Design the right half of a suction pool cleaner's shark-like body, 30,000 a year. It meets the left half at y = 0. The tube leans 50° above the floor, its axis starting 17 mm above the foot's centre; s runs up it, u across toward the belly.

Neighbours, in mm:
- ASA foot flange, top 22.5 above the floor
- ASA valve chamber about u = 3: 62 deep at s = 53, 42 wide at s = 121, growing 1° a side downward
- ASA dividing wall, 4 thick, u = 3, s = 129 to 370
- ballast bar Ø25 × 52 across u = 47.5, s = 122
- ASA ballast cap, cemented into the pod's end 32 from the seam, about u = 44, s = 122: plug Ø32.9 × 5.9, rim Ø38.8
- float pin Ø3 across u = -34, s = 197.5, its arm's eyes 8.2 apart
- neck, s = 411 to 437: bush Ø42.9 inside, collar bore 48.1 outside, with a 7 × 6.5 window from s = 430.3 at u = -6.5

Loads: 30 N hose pull on this side, 100 kPa pulses. Chlorine, sun.

The flange, valve chamber and dividing wall are ASA and the part lives in sun, so I mould it in ASA and cement it. Gills and belly make the hollow swell, so no core could draw along the tube; a half opens sideways instead. Walls are 2.5 mm.

A lip 1.1 mm thick and 1.5 mm high laps the seam, and a 3 mm dowel locates the other half. Ribs from the flank form a groove for the dividing wall, with about 0.1 mm a side for cement. Three 1.3 mm ribs prop the flat snout on the valve chamber against the pulses.

The dorsal fin carries the float pin in a boss 3.9 mm deep on this half, which leaves the eye 0.2 mm. In the belly pod a V holds the ballast against the outer side, clear of the water passage. On the neck a lug 6.5 × 4.8 mm, 0.95 mm proud, catches the collar's window: 30 N over 31 mm² is 1 MPa in shear.

The part in CadQuery (millimetres):

```python
"""Body right."""

import math
import cadquery as cq


def sin(degrees):
    return math.sin(math.radians(degrees))


def cos(degrees):
    return math.cos(math.radians(degrees))


def tan(degrees):
    return math.tan(math.radians(degrees))


def leaning(x, z, angle):
    """A plane through (x, 0, z), turned from the horizontal about the y axis."""
    return cq.Plane((x, 0, z), (cos(angle), 0, -sin(angle)), (sin(angle), 0, cos(angle)))


TILT = 50
AXIS_Z = 17
BODY = leaning(0, AXIS_Z, 90 - TILT)
WALL = 2.5
DRAFT = 0.7
LEAN = 2  # draft of the skin at the seam
PLAY = 0.15  # a side, between the ballast and its pod
BOND = 0.1  # gap that the solvent cement fills between two ASA mouldings
RIB = 1.5
TUBE = [(45, -27.7, 33.5, 27.8, 12), (376, -28.8, 29.5, 26.8, 10)]
SHOULDER = [TUBE[1], (388, -28.5, 28.7, 26.6, 9), (400, -27.1, 27.1, 25.9, 6), (411, -24.6, 24.6, 24.7, 2)]
TUBE_FULL = 0.57
NECK_R, NECK_START, NECK_END = 24, SHOULDER[-1][0], 437
LUG_U = -6.5
LUG_S = 430.5
LUG_WIDTH = 6.5
LUG_LENGTH = 5.5
LUG_PROUD = 0.95
HEAD = [(14, -36.4, 38, 36.4, 28, 16, 0.64), (28, -35.7, 38, 35.2, 23, 16, 0.71), (42, -34.7, 38, 34, 18, 16, 0.78),
        (56, -33.4, 38, 32.8, 13.5, 17, 0.85), (70, -31.8, 39, 31.8, 9.5, 20, 0.91), (84, -30, 42, 31.3, 7, 26, 0.95),
        (98, -28.2, 46, 31.2, 7, 33, 0.95), (112, -26.4, 42.5, 31.2, 7, 37, 0.95), (126, -24.6, 34, 31.1, 7, 39, 0.95),
        (140, -23.4, 26, 29.4, 7, 40, 0.95), (154, -23, 18, 23, 7, 40, 0.95)]
BELLY_FULL = 0.75
TOE = [(-0.7, 0.8), (0.7, 1.7), (2.2, 0.6), (5, -0.4)]  # blend of the snout into the flange: height over the flange, swell
BROW_X, BROW_Z, BROW_SLOPE, BROW_WIDTH = 16.5, 82.5, 36, 29.8
JAW_X, JAW_Z, JAW_WIDTH, JAW_SLOPE, JAW_BEVEL = 73, 54, 32.5, 66, 28
GILLS = [(28, 82, 31, [(-7.5, 0, 56, 30.5, 25, 14), (0, -6, 63.5, 36.5, 31, 19), (34, 16, 54, 29, 18, 14)]),
         (12, 60, 20, [(-7.5, -4, 56, 32, 25, 14), (0, -6, 64.5, 38, 31, 19), (24, 10, 63, 29.5, 22, 14)])]
DIMPLE_S, DIMPLE_D, DIMPLE_FLOOR = 58, 2.5, 33
LIP = [(15, -27, 60, 43), (23, -24.5, 66.5, 43), (31, -16, 70.5, 42), (39, 1, 69.5, 37.5), (47, 24, 63, 28)]
MOUTH = [(-11, 20), (-6, 40), (30, 36), (84, 24)]  # poles of the arch
MOUTH_DRAFT = 3
FIN = [(72, 26, 2.6), (88, 29.5, 3.3), (104, 36.5, 3.7), (120, 44.5, 3.8), (136, 47.8, 3.8), (152, 46.6, 3.8),
       (168, 44.9, 3.8), (184, 43.2, 3.8), (200, 41.5, 3.8), (216, 39.8, 3.8), (232, 38.1, 3.8), (248, 36.4, 3.8),
       (264, 34.7, 3.7), (280, 33, 3.6), (296, 31.3, 3.4), (312, 29.6, 3.1), (328, 27.9, 2.6)]
FIN_ROOT = 24
GUSSET_S, GUSSET_PITCH, GUSSETS, SADDLE_S = 126, 17.5, 4, 200
GUSSET = [(-0.1, -26, 7.5, 16.5), (8, -25, 4.5, 1.2)]
SADDLE = [(-0.1, -25, 11, 4.4), (10, -24.5, 8.5, 3.9), (14, -22.5, 4, 1)]
DOWEL_U, DOWEL_S, DOWEL_D, DOWEL_LENGTH = -33, 152, 3, 1.6
STEP, STEP_DEPTH = 1.2, 1.5  # lap along the seam, short of the flange, the valve chamber and the neck's end
POD_U = 44
POD_S = 122
POD_R = 19.4
POD_HALF = 32
POD_BORE_R, CRADLE = 16.15, 62
BALLAST_D, BALLAST_LENGTH = 25, 52  # it lies against the pod's outer side, clear of the lower passage
BALLAST_U = POD_U + POD_BORE_R - PLAY - BALLAST_D / 2
VALVE_U, PIVOT_S = 3, 121
HAMMER_TIP = 4.5
HAMMER_WIDTH = 35
CHAMBER_WALL, CHAMBER_SIDE, CHAMBER_DRAFT, THROAT, SIDE_PLAY, TIP_PLAY = 2, 3, 1, 29, 0.5, 0.2
SEAT_WALL = 3.5
PORT_SILL = 68
APEX = HAMMER_TIP + TIP_PLAY + SEAT_WALL
DIVIDER, DIVIDER_DRAFT, DIVIDER_START, DIVIDER_END = 4, 0.5, PIVOT_S + APEX + BOND, 370
DIVIDER_PLANE = cq.Plane(BODY.toWorldCoords((VALVE_U, 0, 0)), BODY.zDir, -BODY.xDir)
GROOVE_Y = 20.1
SIDE_RIB = 1.9
SNOUT_RIB, SNOUT_RIB_S, SNOUT_RIB_PITCH, SNOUT_RIBS, SNOUT_RIB_Y = 1.3, 6, 20, 3, 2.5
FLANGE_TOP = 22.5
ARM_U = -34
ARM_S = 197.5
RAIL = 3.2
EYE_Y = 5.7
FLOAT_PIN_D = 3
PIVOT_BOSS_R = 4.2
PIVOT_HALF = EYE_Y - RAIL / 2 - 0.2


def x_at(u, z):
    """Where the body's line u crosses the height z."""
    return (u + (z - AXIS_Z) * cos(TILT)) / sin(TILT)


def spot(u, s, y=0):
    return BODY.toWorldCoords((u, y, s))


def across(s):
    """A workplane square to the tube at s."""
    return cq.Workplane(BODY).workplane(offset=s)


def sideways(u, s, y=0):
    """A workplane at y that looks sideways, its x along the tube."""
    return cq.Workplane(cq.Plane(spot(u, s, y), BODY.zDir, BODY.yDir))


def loft(wires, ruled=False):
    return cq.Workplane(obj=cq.Solid.makeLoft(wires, ruled)).clean()


def cone(workplane, bottom, top, height):
    return cq.Workplane(obj=cq.Solid.makeCone(bottom, top, height).moved(workplane.plane.location))


def half_section(workplane, front, rear, width, nose, tail, full, past):
    """One side of a rounded section: it starts past the seam and rounds into a flat flank."""
    a, b = full
    rise = width + past
    return (
        workplane
        .bezier([(front, -past), (front + a * rise * tan(LEAN), a * rise - past), (front + nose * (1 - a), width), (front + nose, width)])
        .lineTo(rear - tail, width)
        .bezier([(rear - tail, width), (rear - tail * (1 - b), width), (rear - b * rise * tan(LEAN), b * rise - past), (rear, -past)])
        .close()
        .val()
    )


def tube_section(row, inset):
    s, back, belly, width, flat = row
    rounding = (belly - back - flat) / 2 - inset
    return half_section(across(s), back + inset, belly - inset, width - inset, rounding, rounding, (TUBE_FULL, TUBE_FULL), 0.5 + inset / 10)


def head_section(row, inset):
    z, snout, belly, width, nose, tail, full = row
    return half_section(cq.Workplane("XY", origin=(0, 0, z)), x_at(snout + inset, z), x_at(belly - inset, z), width - inset, nose - inset,
                        tail - inset, (full, BELLY_FULL), 1 + inset / 10)


def snout_row(z):
    """The head's sizes at a height just above the foot flange."""
    low, high = HEAD[:2]
    return [a + (b - a) * (z - low[0]) / (high[0] - low[0]) for a, b in zip(low, high)]


def gill_sections(gill, inset):
    x, z, slope, rows = gill
    plane, thick = leaning(x, z, slope), 1.1 * inset
    return [half_section(cq.Workplane(plane).workplane(offset=height + inset / 3), front + thick, rear - thick, width - thick,
                         nose - thick, tail - thick, (0.82, 0.72), 1.5 + inset / 10 + slope / 200)
            for height, front, rear, width, nose, tail in rows]


def lip_section(row, inset):
    z, front, rear, width = row
    return half_section(cq.Workplane("XY", origin=(0, 0, z - inset / 2)), front + inset, rear - inset, width - inset, 16 - inset, 19 - inset,
                        (0.85, 0.72), 2 + inset / 10)


def mouth_section(y, grow):
    """The arch of the left mouth at y."""
    grow += (y - LIP[0][3]) * tan(MOUTH_DRAFT)
    (x0, z0), (x1, z1), (x2, z2), (x3, z3) = MOUTH
    return (
        cq.Workplane("XZ", origin=(0, y, 0))
        .bezier([(x0 - grow, z0), (x1 - grow, z1 + grow), (x2, z2 + 1.1 * grow), (x3, z3 + grow)])
        .lineTo(x3, -grow)
        .lineTo(x0 - grow - 5, -grow)
        .close()
        .val()
    )


def slot_section(s, half_u, low, high, u=VALVE_U, draft=DRAFT):
    """A slot across the tube from y = low to high, half_u wide at its far end and drafted from there."""
    wide = half_u + (high - low) * tan(draft)
    return across(s).polyline([(u - wide, low), (u + wide, low), (u + half_u, high), (u - half_u, high)]).close().val()


def chamber_half(s):
    """Half the outer width of the valve chamber."""
    return HAMMER_WIDTH / 2 + SIDE_PLAY + CHAMBER_SIDE + (PIVOT_S - s) * tan(CHAMBER_DRAFT)


def chamber_depth(s):
    """Half the outer depth of the valve chamber's throat, at its corners."""
    return THROAT + CHAMBER_WALL + (PIVOT_S - PORT_SILL - s) * tan(CHAMBER_DRAFT)


def wedge_profile(tip, angle, reach, plane):
    """A V with a round tip about the plane's origin that opens downward; angle is that of one flank."""
    x, z = tip * cos(angle), tip * sin(angle)
    end = x + (z + reach) * tan(angle)
    return (
        cq.Workplane(plane)
        .moveTo(-x, z)
        .threePointArc((0, tip), (x, z))
        .lineTo(end, -reach)
        .lineTo(-end, -reach)
        .close()
        .val()
    )


def head(inset):
    body = loft([head_section(row, inset) for row in HEAD])
    # Flat brow with bevelled edges
    edge = BROW_WIDTH - inset / 2
    brow = (
        cq.Workplane(leaning(BROW_X, BROW_Z, 90 - BROW_SLOPE))
        .polyline([(inset - 0.2, -6), (inset + 0.7, edge), (inset + 9, edge + 10), (-80, edge + 10), (-80, -6)])
        .close()
        .extrude(200, both=True)
    )
    # Bevel behind the jaw line
    edge = JAW_WIDTH - inset / cos(JAW_BEVEL)
    jaw = (
        cq.Workplane(leaning(JAW_X, JAW_Z, 90 - JAW_SLOPE))
        .polyline([(-20, edge + 20 * tan(JAW_BEVEL)), (50, edge - 50 * tan(JAW_BEVEL)), (50, 60), (-20, 60)])
        .close()
        .extrude(200, both=True)
    )
    return body.cut(brow).cut(jaw)


def hull(inset):
    """The left side of tube, head, gills and mouth, inset under the skin."""
    body = (
        loft([tube_section(row, inset) for row in TUBE], ruled=True)
        .union(loft([tube_section(row, inset) for row in SHOULDER]))
        .union(head(inset))
    )
    for gill in GILLS:
        body = body.union(loft(gill_sections(gill, inset), ruled=True))
    return (
        body
        .union(loft([lip_section(row, inset) for row in LIP]))
        .cut(loft([mouth_section(y, inset) for y in (-4, 50)], ruled=True))
    )


def toe():
    """The blend of the snout into the foot flange; it ends in the lip."""
    blend = loft([head_section(snout_row(FLANGE_TOP + height), -swell) for height, swell in TOE], ruled=True)
    return blend.intersect(cq.Workplane("YZ", origin=(MOUTH[0][0] - 1, 0, 0)).rect(400, 400).extrude(-400))


def neck_lug():
    return (
        cq.Workplane(cq.Plane(BODY.origin, BODY.xDir, -BODY.yDir))
        .polyline([(NECK_R - 1, LUG_S), (NECK_R + LUG_PROUD, LUG_S), (NECK_R + LUG_PROUD, LUG_S + 1.5), (NECK_R - 0.2, LUG_S + LUG_LENGTH),
                   (NECK_R - 1, LUG_S + LUG_LENGTH)])
        .close()
        .revolve(360, (0, 0), (0, 1))
        .intersect(sideways(LUG_U, LUG_S).rect(4 * LUG_LENGTH, LUG_WIDTH).extrude(2 * NECK_R))
    )


def pod_hollow(radius, grow):
    """The inside of the ballast pod, grown by grow: a V cradles the ballast, and the cap's seat lies beyond its end."""
    end = BALLAST_LENGTH / 2 - 0.5 - grow
    cradle = loft([wedge_profile(BALLAST_D / 2 + PLAY + grow + y * tan(DRAFT), CRADLE, POD_R,
                                 cq.Plane(spot(BALLAST_U, POD_S, y), -BODY.zDir, BODY.yDir)) for y in (-6, end)], ruled=True)
    seat = sideways(POD_U, POD_S, end).circle(2 * POD_R).extrude(POD_R)
    bore = cone(sideways(POD_U, POD_S, -5), radius - 5 * tan(DRAFT), radius + 40 * tan(DRAFT), 45)
    return bore.intersect(cradle.union(seat))


def skin():
    """The left body half before it is hollowed. No one core could hollow gills and belly, so the body has a seam in its middle plane"""
    body = hull(0).union(toe())
    # Dorsal fin, its gussets, and the saddle and boss of the float's pivot
    body = body.union(loft([half_section(across(s), -crest, 4 - FIN_ROOT, width, crest - FIN_ROOT, 2, (0.6, 0.6), 0.3)
                            for s, crest, width in FIN]))
    for s, rows in [*[(GUSSET_S + k * GUSSET_PITCH, GUSSET) for k in range(GUSSETS)], (SADDLE_S, SADDLE)]:
        body = body.union(loft([sideways(u, s, y).ellipse(length, height).val() for y, u, length, height in rows], ruled=True))
    body = body.union(cone(sideways(ARM_U, ARM_S), PIVOT_BOSS_R, PIVOT_BOSS_R - 0.6, PIVOT_HALF))
    # Ballast pod
    body = body.union(cone(sideways(POD_U, POD_S, -3), POD_R + (POD_HALF + 3) * tan(DRAFT), POD_R, POD_HALF + 3))
    # Neck and the collar's lug
    body = body.union(across(NECK_START).circle(NECK_R).extrude(NECK_END - NECK_START)).union(neck_lug())
    # Ballast bore, float pivot and the dimple between the gills
    body = (
        body
        .cut(pod_hollow(POD_BORE_R, 0))
        .cut(sideways(ARM_U, ARM_S).circle(FLOAT_PIN_D / 2).extrude(10, both=True))
        .cut(sideways(VALVE_U, DIMPLE_S, DIMPLE_FLOOR).circle(DIMPLE_D / 2).extrude(10))
    )
    # Seam and seat on the foot flange
    return body.intersect(cq.Workplane("XY", origin=(-100, 0, FLANGE_TOP)).box(600, 100, 500, centered=False))


def hollow(wall):
    """All that lies inside a wall of the left body half."""
    return (
        hull(wall)
        .union(across(NECK_START - 1).circle(NECK_R - wall).extrude(NECK_END - NECK_START + 5))
        .cut(pod_hollow(POD_BORE_R + wall, wall))
    )


def rib(u, start, end, thick, crest, draft=DIVIDER_DRAFT):
    """A rib of the left body half about the line u, from s = start to end, drafted from its crest at that y out to the flank."""
    return loft([sideways(u, (start + end) / 2, y)
                 .rect(end - start + 2 * (y - crest) * tan(draft), thick + 2 * (y - crest) * tan(draft))
                 .val() for y in (crest, 40)], ruled=True)


def room():
    """The water way inside the left body half."""
    inside = hollow(WALL)
    # Groove for the dividing wall; beside the valve chamber a rib parts the two passages, down to the mouth's roof
    groove = DIVIDER + 2 * BOND
    water = (
        inside
        .cut(rib(VALVE_U, 0, DIVIDER_START - 1, SIDE_RIB, -3))
        .cut(rib(VALVE_U, DIVIDER_START - BOND - RIB, DIVIDER_END, groove + 2 * RIB, GROOVE_Y))
        .union(rib(VALVE_U, DIVIDER_START - 2 * BOND, DIVIDER_END + 1, groove + BOND, GROOVE_Y - 1, -DIVIDER_DRAFT).intersect(inside))
    )
    # Seat of the valve chamber: roof and dividing wall close on it all round
    water = water.union(loft([slot_section(s, chamber_depth(s) + BOND, -3, chamber_half(s) + BOND)
                              for s in (-40, PIVOT_S - PORT_SILL + 2)], ruled=True))
    water = water.union(
        cq.Workplane(DIVIDER_PLANE)
        .polyline([(40, -3), (DIVIDER_START + chamber_half(DIVIDER_START) * tan(DIVIDER_DRAFT), -3),
                   (DIVIDER_START, chamber_half(DIVIDER_START) + BOND), (40, chamber_half(40) + BOND)])
        .close()
        .extrude(APEX, both=True)
    )
    # Ribs that prop the flat snout on the valve chamber; they stop short of the seam's lap
    for k in range(SNOUT_RIBS):
        s = SNOUT_RIB_S + k * SNOUT_RIB_PITCH
        edge = VALVE_U - chamber_depth(s) - BOND - (chamber_half(s) - SNOUT_RIB_Y) * tan(DRAFT)
        water = water.cut(rib(edge - 5, s, s + SNOUT_RIB, 10, SNOUT_RIB_Y, DRAFT))
    return water


def seam_slab(wall, depth):
    """The outline of the hollow in the seam, extruded to the depth."""
    seam = cq.Face.makePlane(1200, 1200, cq.Vector(0, 0, 0), cq.Vector(0, 1, 0))
    outline = max(hollow(wall).val().intersect(seam).Faces(), key=lambda face: face.Area())
    return cq.Workplane(obj=cq.Solid.extrudeLinear(outline, cq.Vector(0, depth, 0)))


def seam_keys(clear):
    """The dowel, and the lip that laps the seam from snout to neck; grown by clear, they are the hole and the step that take them."""
    outer, inner = [seam_slab(wall, STEP_DEPTH + clear) for wall in (WALL - STEP - clear, WALL - BOND + 4 * clear)]
    # It stops short of the foot flange, the valve chamber and the neck's end
    gap = 2 - 3 * clear
    return (
        outer.cut(inner)
        .intersect(cq.Workplane("XY", origin=(0, 0, FLANGE_TOP + gap)).rect(1200, 1200).extrude(1000))
        .intersect(across(NECK_END - gap).rect(1200, 1200).extrude(-1000))
        .cut(across(PIVOT_S - PORT_SILL).center(VALVE_U + chamber_depth(0) + gap - THROAT, 0).rect(2 * THROAT, 10).extrude(-PORT_SILL))
        .union(sideways(DOWEL_U, DOWEL_S, -0.5).circle(DOWEL_D / 2 + clear).extrude(DOWEL_LENGTH + 0.5 + 2 * clear))
    )


def body_half():
    return skin().cut(room())


result = body_half().mirror("XZ").union(seam_keys(0))
```
